We need the member that joins a wheelchair's left front caster to its suspension plate. Datum: the swivel axis at the bottom of the caster's head tube; x outward, y rearward, z up.

- Head tube: 45 mm diameter, z 0 to 68.
- Suspension plate: its outer face is the plane x = -76. Its lower edge runs at z = -65 from y = 139 to 277.
- Gearbox on that plate: starts at y = 283.
- Strut pin on that plate: 20 mm boss at y = 136, z = -5. Pass below it.
- Caster wheel: 152 × 50 mm, axle at z = -96 and 40 mm off the swivel axis. It turns full circle.

The wheel pushes up with 1,350 N, at worst while it leads by 40 mm. The joints to head tube and plate are permanent. Ten a year, outdoors on damp pavements.

The member has to leave the head tube high, clear the turning wheel, then drop below the strut pin and lie along the plate. One bent tube does this without a joint in the loaded length.

I use S355 tube, 38 × 4 mm. The wheel acts up to 207 mm ahead of the point where the straight rear end begins on the plate: 1,350 N × 207 mm / 3,295 mm³ = 85 MPa.

The axis leaves the head tube at z = 38, so the 38 mm tube has head tube above and below it for the weld. Two bends of about 45° and 49°, both on a 76 mm radius, bring it down to z = -54. The last 108 mm are straight and touch the plate's face, for a long weld. The tube ends at y = 275, 8 mm short of the gearbox. Its front end is coped to 45 mm to fit the head tube. It is powder coated after welding.

The model, in CadQuery:

```python
"""Left arm tube. The origin is on the swivel axis, 38 mm above the bottom of the head tube; x outward, y rearward, z up."""

import cadquery as cq

HEAD_D = 45
HEADS = [(248, -337), (-248, -337), (190, 430), (-190, 430)]
CASE_X = 172
RAIL_H = 40
ARM_TUBE, ARM_BEND = (38, 4), 76
ARM_X = CASE_X + ARM_TUBE[0] / 2
ARM_PATH, ARM_COPE = [(HEADS[0][0], HEADS[0][1], 210), (226, -290, 210), (ARM_X, -205, 118), (ARM_X, -62, 118)], 15


def bent(section, points, radius):
    d, wall = section
    path = cq.Wire.makePolygon(points).fillet(radius)
    return (
        cq.Workplane(cq.Plane(origin=points[0], normal=points[1] - points[0]))
        .circle(d / 2)
        .circle(d / 2 - wall)
        .sweep(path)
    )


def cope(d):
    """The saddle where a tube meets a round one."""
    return cq.Workplane("XY").circle(d / 2).extrude(RAIL_H, both=True)


def arm_points(k):
    """The arm's centre line, from the head tube's axis."""
    points = [cq.Vector(p) - cq.Vector(ARM_PATH[0]) for p in ARM_PATH]
    points[0] = points[1].normalized() * ARM_COPE
    return [cq.Vector(k * p.x, p.y, p.z) for p in points]


k = 1

arm = bent(ARM_TUBE, arm_points(k), ARM_BEND).cut(cope(HEAD_D))

result = arm
```
